This cover keeps a gear motor and three shafts in their open-topped seats in a toy rover. Datum: z 0 at the seats' top plane, x 0 mid-plane, y 0 the rover's middle, forward negative.

- Motor: 6 x 18.8 mm along x, centred at y -16.7, z -0.66. It twists with up to 15 mN m and must not shift endways. Its 2 mm shaft carries a 7 mm gear at x 10.9 to 13.4; its leads leave at the other end.
- Cross shaft: along x at y -13.7, z -5.86. Journals 2.8 mm at x 17.75 and 1.5 mm at x -17.75.
- Two pinion shafts: along y at x ±22.1, z -0.86. 1.5 mm at y -22, pushed up with 7 N; 1.0 mm at y -10.6. Each has a 7 mm gear, 2.5 wide, at y -13.7, and must not drift aft.
- Posts, with tops at z 0, for 1.2 x 4 mm tapping screws with 2.3 mm heads: (±24.8, -18.3), (6.3, -11.3), (6.3, -22.2).
- A wall behind, with its face at y -10, rises to z 2.7.
- A hot 11.3 mm sleeve at y -25.5. Its propeller, above z 5, draws air up from below.

Yearly: 60,000.

Air must rise past the hot sleeve, so this is an open frame and not a lid: two end plates, a bar along the back and one strap across the motor. I mould it in ABS, which hardly swells with moisture, because the gaps over the shafts are only about 0.1 mm.

The strap is a 1 mm arch over the can. Its underside stands 0.2 mm clear of the seat plane, so the two middle screws pull it onto the motor and stop it twisting. Two blocks, 0.1 mm off the motor's ends, hold it endways.

Fingers reach down to 0.08 mm above the cross shaft's journals. The end plates lie 0.1 mm over the thick ends of the pinion shafts, and small pads sit over the thin ends. The gears stand up through windows, whose rear edges stop the shafts 0.3 mm aft. The frame is cut back 0.15 mm around the sleeve.

The part in CadQuery (millimetres):

```python
"""Swivel cover. An open frame that lets the front rotor breathe. Its ends hold the three shafts down, and two screws clamp its strap on the motor.

Here z 0 is the floor under the tyres; the brief's z 0 is ARM_TOP, at 31.3. x and y are the brief's."""

import math
import cadquery as cq

DRAFT = 0.6  # degrees
CLEAR_D = 1.35
HEAD_RECESS_D = 2.5
GRIP = 0.02  # the strap's squeeze on the motor, on the diameter
MODULE = 0.5
SWIVEL_TEETH = 42
PINION_TEETH = 12
PINION_W = 2.5
WORM_R = 2.0
CROSS_WORM_L = 6.4
WORM_NOSE_L = 0.5
PIN_D = 1.5
PINTLE_D = 1.0
TYRE_D = 43
AXLE_Z = TYRE_D / 2
SWIVEL_X = 32.2
ROTOR_Y = 25.5
END_PLAY = 0.1
SLIP_FIT = 0.15
PINION_ANGLE, SWIVEL_MOTOR_ANGLE = 41.5, 60  # lines of centres above the level
PINION_X = SWIVEL_X - MODULE * (SWIVEL_TEETH + PINION_TEETH) / 2 * math.cos(math.radians(PINION_ANGLE))
PINION_Z = AXLE_Z + MODULE * (SWIVEL_TEETH + PINION_TEETH) / 2 * math.sin(math.radians(PINION_ANGLE))
CROSS_Y = -13.7
THRUST_X = PINION_X + CROSS_WORM_L / 2 + WORM_NOSE_L + END_PLAY
CROSS_Z = PINION_Z - WORM_R - MODULE * PINION_TEETH / 2
SWIVEL_MOTOR_Y = CROSS_Y - MODULE * PINION_TEETH * math.cos(math.radians(SWIVEL_MOTOR_ANGLE))
SWIVEL_MOTOR_Z = CROSS_Z + MODULE * PINION_TEETH * math.sin(math.radians(SWIVEL_MOTOR_ANGLE))
SWIVEL_MOTOR_D = 6
SWIVEL_MOTOR_L = 18.8
SLEEVE_D = 2.8  # of the cross pinion, the right journal of the cross shaft
BAY_Y = 10
ARM_TOP = 31.3
RIB_X = 17.75
BULKHEAD_Y = 22
BULKHEAD_T = 1.4
POD_D = 11.3
COVER_SCREWS = ((24.8, -18.3), (-24.8, -18.3), (6.3, -11.3), (6.3, -22.2))  # at both ends, and a pair across the motor
COVER_T, COVER_SEAT, CLAMP_GAP = 1.8, 1.2, 0.2
COVER_BAR, STRAP_X, STRAP_T = 1.9, (3.8, 8.2), 1.0
GATE_ROOM = 0.5  # for the stub of a moulding gate on the front of each pinion
SIDES = (1, -1)


def block(x, y, z):
    """A box between the two given values on each axis."""
    size = [abs(b - a) for a, b in (x, y, z)]
    return cq.Workplane("XY").box(*size, centered=False).translate((min(x), min(y), min(z)))


def cross_journal(side):
    return SLEEVE_D if side > 0 else PIN_D


def swivel_motor_room():
    """The hollow of the cover's strap, and the slit beside it."""
    return (
        cq.Workplane("YZ", origin=(0, SWIVEL_MOTOR_Y, SWIVEL_MOTOR_Z))
        .circle((SWIVEL_MOTOR_D - GRIP) / 2)
        .extrude(SWIVEL_MOTOR_L / 2 + END_PLAY, both=True)
        .union(block((1 - RIB_X, RIB_X - 1), (-ROTOR_Y, 0), (ARM_TOP - 1, ARM_TOP + CLAMP_GAP)))
    )


back, front, motor_end = -BAY_Y - 0.15, -BULKHEAD_Y - BULKHEAD_T / 2, SWIVEL_MOTOR_L / 2 + END_PLAY
plate = (ARM_TOP, ARM_TOP + COVER_T)

cover = (
    cq.Workplane("YZ", origin=(STRAP_X[0], SWIVEL_MOTOR_Y, SWIVEL_MOTOR_Z))
    .circle(SWIVEL_MOTOR_D / 2 + STRAP_T)
    .extrude(STRAP_X[1] - STRAP_X[0])
    .cut(block((0, 20), (SWIVEL_MOTOR_Y - 10, SWIVEL_MOTOR_Y + 10), (ARM_TOP - 20, ARM_TOP)))
    .union(block((-RIB_X, RIB_X), (back - COVER_BAR, back), plate))
    .union(block(STRAP_X, (COVER_SCREWS[3][1] - 1.9, back), plate))
)
for s in SIDES:
    cover = cover.union(block((s * (RIB_X - 0.6), s * (THRUST_X + 1.2)), (front, back), plate))
    cover = cover.union(block((s * motor_end, s * (motor_end + 1)), (SWIVEL_MOTOR_Y + 1.4, back), plate))  # end stop of the motor

rotor_room = cq.Workplane("XY", origin=(0, -ROTOR_Y, ARM_TOP)).circle(POD_D / 2 + 0.15).extrude(4)
windows = (  # windows, whose rear edges stop the pinion shafts aft
    cq.Workplane("XY", origin=(0, 0, ARM_TOP))
    .pushPoints([(s * PINION_X, CROSS_Y - GATE_ROOM / 2) for s in SIDES])
    .rect(7.4, PINION_W + 0.6 + GATE_ROOM)
    .extrude(4)
)
cover = (
    cover.cut(rotor_room)
    .cut(windows)
    .copyWorkplane(cq.Workplane("XY", origin=(0, 0, ARM_TOP + COVER_T)))
    .pushPoints(COVER_SCREWS)
    .cboreHole(CLEAR_D, HEAD_RECESS_D, COVER_T - COVER_SEAT, COVER_T)
    .cut(block(STRAP_X, (-ROTOR_Y, COVER_SCREWS[3][1] + HEAD_RECESS_D / 4), (ARM_TOP + COVER_SEAT, ARM_TOP + COVER_T)))  # this seat is open toward the hot sleeve
    .cut(swivel_motor_room())
)

for s in SIDES:  # fingers over the cross shaft and the pintles
    width = cross_journal(s) + 0.1
    length = ARM_TOP - CROSS_Z - (cross_journal(s) + SLIP_FIT) / 2
    narrowing = 2 * length * math.tan(math.radians(DRAFT))
    finger = (
        cq.Workplane("XY", origin=(s * RIB_X, CROSS_Y, ARM_TOP))
        .rect(1.2, width)
        .workplane(offset=-length)
        .rect(1.2 - narrowing, width - narrowing)
        .loft()
    )
    cover = cover.union(finger)
    cover = cover.union(block((s * PINION_X - PINTLE_D / 2, s * PINION_X + PINTLE_D / 2), (back - 0.9, back), (PINION_Z + (PINTLE_D + SLIP_FIT) / 2, ARM_TOP)))

result = cover
```
